Two bought trunk locks sit outside on the 2.5 mm ASA plastic front wall of a robot's case, and this piece backs them from inside, so that a hand pulling at a lock with 100 N doesn't tear its fixings through the wall. From the wall's middle (x towards the lid, z up), each lock has four 2.5 mm rivets, at x −28 and 7, z ±104.5 and ±169.5. Rivet washers of other fittings begin at z ±187, an edge trim begins at x 21.5, and equipment stands 10 mm behind the wall; the case is used outdoors, and ten are needed a year.

Rivet ends formed directly on plastic would crush or crack it, so they need metal under them. Eight loose washers would do that, but a plate behind each lock places all its holes and also stiffens the wall there.

Both plates are laser cut from 1.5 mm 5052 sheet, which doesn't rust and needs no bending. A pull of 100 N on one lock is 25 N a rivet, so strength isn't the limit. The plate spreads that pull over the wall.

Both plates are the same part, so each robot takes two, and a year's ten robots take twenty. The upper one runs from z 70 to 180, and the lower one is turned over and runs from −70 to −180, so each ends 7 mm short of the other washers. Both run from x −51 to 14, clear of the edge trim, and their corners are rounded to 4 mm. Two further 3 mm rivets in each plate, at x −45, hold the side away from the lid. They sit at z 91 and 117 above, but at −76 and −102 below, so the plate has four holes for them, and two stay empty. They also keep the plates in place while the locks are fitted.

One strip behind both locks would be a single piece, and would stiffen the wall between them too. But ASA grows about 0.07 mm more than aluminium for each metre and kelvin, so when the sun warms the case by 40 K, the wall would outgrow such a strip by about 0.95 mm over the 339 mm between the outermost rivets. The holes are only 0.1 mm wider than the rivets, so the wall would bow or be strained at them. With the gap from z −70 to 70, the difference is under 0.3 mm on either plate. That is still more than the play in the holes, but plate and lock keep the wall flat between them, and it is squeezed by 0.3% at most, a tenth of what ASA takes before it yields. Only the edge trim stiffens the wall between the locks.

The model, in CadQuery:

```python
"""Lock strip, one of two like plates, drawn flat as it backs the upper lock: x runs towards the lid, y is the brief's z, and the face at z = 1.5 lies on the wall. The lower lock takes it turned over."""

import cadquery as cq

BOTH = (1, -1)
RIVET_HOLE = {2.5: 2.6, 3: 3.1, 4: 4.2}
LOCK_X = -10.5
LOCK_Z = 137
LOCK_RIVETS = [(a * 17.5, b * 32.5) for a in BOTH for b in BOTH]
STRIP_X, STRIP_Z, STRIP_T = (-51, 14), (70, 180), 1.5  # a plate behind each lock, since the plastic wall outgrows aluminium in the sun
STRIP_RIVETS = [(-45, z) for z in (76, 91, 102, 117)]  # the upper plate uses 91 and 117, the lower one 76 and 102


def panel(us, vs, radius, thickness):
    """A plate between two pairs of limits, with round corners."""
    return (
        cq.Workplane("XY")
        .center(sum(us) / 2, sum(vs) / 2)
        .rect(us[1] - us[0], vs[1] - vs[0])
        .extrude(thickness)
        .edges("|Z")
        .fillet(radius)
    )


LOCK_HOLES = [(LOCK_X + x, LOCK_Z + z) for x, z in LOCK_RIVETS]

strip = (
    panel(STRIP_X, STRIP_Z, 4, STRIP_T)
    .faces(">Z")
    .workplane(origin=(0, 0, STRIP_T))
    .pushPoints(LOCK_HOLES)
    .hole(RIVET_HOLE[2.5])
    .faces(">Z")
    .workplane(origin=(0, 0, STRIP_T))
    .pushPoints(STRIP_RIVETS)
    .hole(RIVET_HOLE[3])
)

result = strip
```
